- The part that a hand hits to stop a robotic mower. It must work wherever it is struck, at an edge too.
- Datum: the console's face, under the button's middle; x along the button, z up, mm.
- Surround: an opening 97 × 39, corners about 5, its rim at z 11. Below z 7 it widens to about 100 × 42.
- Travel: 5, ending on the console.
- Two springs at x ±20 stand on the console: 9 outside, 7.6 inside, 25.4 long when fitted. Together they push with 6 N up and 11 N down.
- Two magnets, 10 across and 5 thick, at x ±35, undersides at z 5.5 when up. Sensors under the console read either one after 1.3 of travel.
- Slaps, sun, rain. 30,000 a year.

A long cap that is hit at one end will tilt, and I let it. With a magnet near each end, a press at an end sinks the nearer one. A press on the middle of a long edge leaves the far edge up, so both magnets still sink by half the travel, 2.5 mm. That is well past the 1.3 mm needed.

The cap is 96 × 38 mm, with its top at 29 mm, so it stands 18 mm proud of the rim and is easy to find. It is moulded in ASA, coloured through, which resists sun.

A flange 1.6 mm wide and 2 mm thick runs round its foot. It catches under the surround when the cap is up and lands on the console when it is down, so the magnets never take the blow.

The walls are 2.2 mm. Inside, two round bosses hold the magnets at their height, and two 6.8 mm pegs centre the springs. All of it leaves a straight-pull tool.

The model, in FreeCAD:

```python
"""Stop cap. z = 0 is the console's face. A magnet stands near each end and either one stops the mower after 1.3 of travel; a press on any edge sinks one by 2.5 or more."""

import math
import FreeCAD as App
import Part
from FreeCAD import Vector

SIDES = (1, -1)
CONSOLE_Z = 207
STOP_CAP = (96, 38)
STOP_TOP = 236
STOP_TRAVEL = 5
STOP_SPRING_X = 20
STOP_MAGNET_X = 35
STOP_MAGNET_Z = 5.5


def outline(w, h, radius, z, inset=0):
    """A wire round a rectangle with rounded corners at height z, moved inward by inset."""
    r = max(radius - inset, 0.3)
    x, y = w / 2 - inset - r, h / 2 - inset - r
    bends = []
    for i, j, start in ((1, -1, -90), (1, 1, 0), (-1, 1, 90), (-1, -1, 180)):
        angles = [math.radians(start + turn) for turn in (0, 45, 90)]
        bends.append([Vector(i * x + r * math.cos(a), j * y + r * math.sin(a), z) for a in angles])
    edges = []
    for (a, mid, b), following in zip(bends, bends[1:] + bends[:1]):
        edges.append(Part.Arc(a, mid, b).toShape())
        edges.append(Part.LineSegment(b, following[0]).toShape())
    return Part.Wire(edges)


def slope(degrees):
    return math.tan(math.radians(degrees))


def prism(corners, z0, z1, draft=0, inset=0):
    """The outline, of its size at z0, raised or sunk to z1; it narrows by draft on the way."""
    start = outline(*corners, z0, inset)
    if not draft:
        return Part.Face(start).extrude(Vector(0, 0, z1 - z0))
    end = outline(*corners, z1, inset + abs(z1 - z0) * slope(draft))
    return Part.makeLoft([start, end], True, True)


def peg(d, z0, z1, x=0, y=0, draft=0):
    """A round boss or core pin, d across at z0, that narrows toward z1."""
    height = abs(z1 - z0)
    return Part.makeCone(d / 2, d / 2 - height * slope(draft), height, Vector(x, y, z0), Vector(0, 0, math.copysign(1, z1 - z0)))


cap, top = (*STOP_CAP, 5), STOP_TOP - CONSOLE_Z

part = prism(cap, STOP_TRAVEL, top - 5, 0.6).multiFuse([
    prism(cap, top - 5, top, 38, (top - 5 - STOP_TRAVEL) * slope(0.6)),
    prism(cap, STOP_TRAVEL, STOP_TRAVEL + 2, inset=-1.6),
]).removeSplitter()

cavity = prism(cap, STOP_TRAVEL, top - 6, 0.6, 2.2).fuse(
    prism(cap, top - 6, top - 2.4, 38, 2.2 + (top - 6 - STOP_TRAVEL) * slope(0.6)))
part = part.cut(cavity)

bosses, cores = [], []
for side in SIDES:
    bosses.append(peg(14, top - 2, STOP_MAGNET_Z, side * STOP_MAGNET_X, 0, 0.6))
    for d, depth in ((6.8, 12), (10, 3.6)):
        bosses.append(peg(d, top - 2, top - depth, side * STOP_SPRING_X, 0, 1))
    cores.append(peg(10.25, STOP_MAGNET_Z, STOP_MAGNET_Z + 5, side * STOP_MAGNET_X, 0, 1))
    cores.append(peg(9.4, STOP_MAGNET_Z, top - 2.4, side * STOP_MAGNET_X, 0, 1))
    cores.append(peg(3.4, top - 12, top - 2.4, side * STOP_SPRING_X, 0, 1))

part = part.multiFuse(bosses).removeSplitter()
for core in cores:
    part = part.cut(core)

result = part.removeSplitter()
Part.show(result)
```
